A tiltable handlebar needs a firm, repeatable seat in its clamp. Design the sleeve fixed to the bar. Datum: the bar's axis and the clamp's middle.

- Bar: steel tube, 25 x 1.5, straight for 75 mm to each side.
- Clamp: 40 wide, made for a 30 mm diameter. Its rear half has one tooth along the axis, of 1.95 radius, standing 1.25 inward.
- Three tilts, 17.5 degrees apart. In the middle one the tooth is directly behind the axis.
- An 8 mm spring pin, pressed through bar and sleeve from the front at mid-width, limits the tilt in a 20 mm hole of the clamp's front half, which is 6 thick.
- A 200 N pull at the tips of the grips, 372 mm from the axis, must not turn or shift the bar.
- Sweat; 10,000 a year.

The pull makes 200 x 0.372 = 74 Nm, or 4.9 kN at the 15 mm radius of the clamp. Friction under a hand-tightened clamp can't be trusted with that, so the tooth gets three matching flutes, 4 wide and 1.3 deep, at 17.5 degree steps.

The pin's hole interrupts the middle flute by 8 mm, which leaves 32 mm of tooth in contact: 4,900/(32 x 1.25) is about 120 MPa, within reach of mild steel.

The waist is 30 across and 41 long, 1 mm more than the clamp. Collars 3 wide and 32 across stop the bar from wandering sideways. The flutes run out through the collars, so a ball cutter can pass from end to end.

The bore is 25.4, to slide along the straight tube before the bar is bent. Under a flute 1 mm of sleeve remains, backed by the bar's own wall. It is turned from S235 tube, fluted, welded on, and then drilled together with the bar. Once the bar is bent, both are painted against sweat, less than 0.05 thick in the flutes, which is all the room the tooth has.

The model, in FreeCAD:

```python
"""Clamp sleeve. One of its three flutes takes the clamp's tooth, and its collars keep it in the clamp"""

import FreeCAD as App
import Part
from FreeCAD import Vector
from math import asin, cos, degrees, radians, sin

STRAP_T = 6
WAIST_D, WAIST_W, COLLAR_D, COLLAR_W, WAIST_BORE, STOP_PIN, STOP_HOLE = 30, 41, 32, 3, 25.4, 8, 20
FLUTE_D = 4
FLUTE_DEPTH = 1.3


def sind(a):
    return sin(radians(a))


def cosd(a):
    return cos(radians(a))


TILT_RANGE = round(degrees(asin(STOP_HOLE / (WAIST_D + 2 * STRAP_T)) - asin(STOP_PIN / (WAIST_D + 2 * STRAP_T))), 1)
FLUTE_R = (WAIST_D + FLUTE_D) / 2 - FLUTE_DEPTH
FLUTES = [(FLUTE_R * cosd(180 + k * TILT_RANGE), FLUTE_R * sind(180 + k * TILT_RANGE)) for k in (-1, 0, 1)]


def flute(x, y):
    r = FLUTE_D / 2
    floor = Part.Arc(Vector(x, y - r, -WAIST_W), Vector(x + r, y, -WAIST_W), Vector(x, y + r, -WAIST_W)).toShape()
    sides = Part.makePolygon([
        Vector(x, y + r, -WAIST_W),
        Vector(x - 6, y + r, -WAIST_W),
        Vector(x - 6, y - r, -WAIST_W),
        Vector(x, y - r, -WAIST_W),
    ])
    return Part.Face(Part.Wire([floor] + sides.Edges)).extrude(Vector(0, 0, 2 * WAIST_W))


end = [(WAIST_D / 2, WAIST_W / 2), (COLLAR_D / 2, WAIST_W / 2), (COLLAR_D / 2, WAIST_W / 2 + COLLAR_W), (WAIST_BORE / 2, WAIST_W / 2 + COLLAR_W)]
profile = end + [(r, -z) for r, z in end[::-1]] + end[:1]
sleeve = Part.Face(Part.makePolygon([Vector(r, 0, z) for r, z in profile])).revolve(Vector(0, 0, 0), Vector(0, 0, 1), 360)
flutes = [flute(x, y) for x, y in FLUTES]
waist_hole = Part.makeCylinder(STOP_PIN / 2, COLLAR_D, Vector(-COLLAR_D / 2, 0, 0), Vector(1, 0, 0))

result = sleeve.cut(flutes).cut(waist_hole).removeSplitter()
Part.show(result)
```
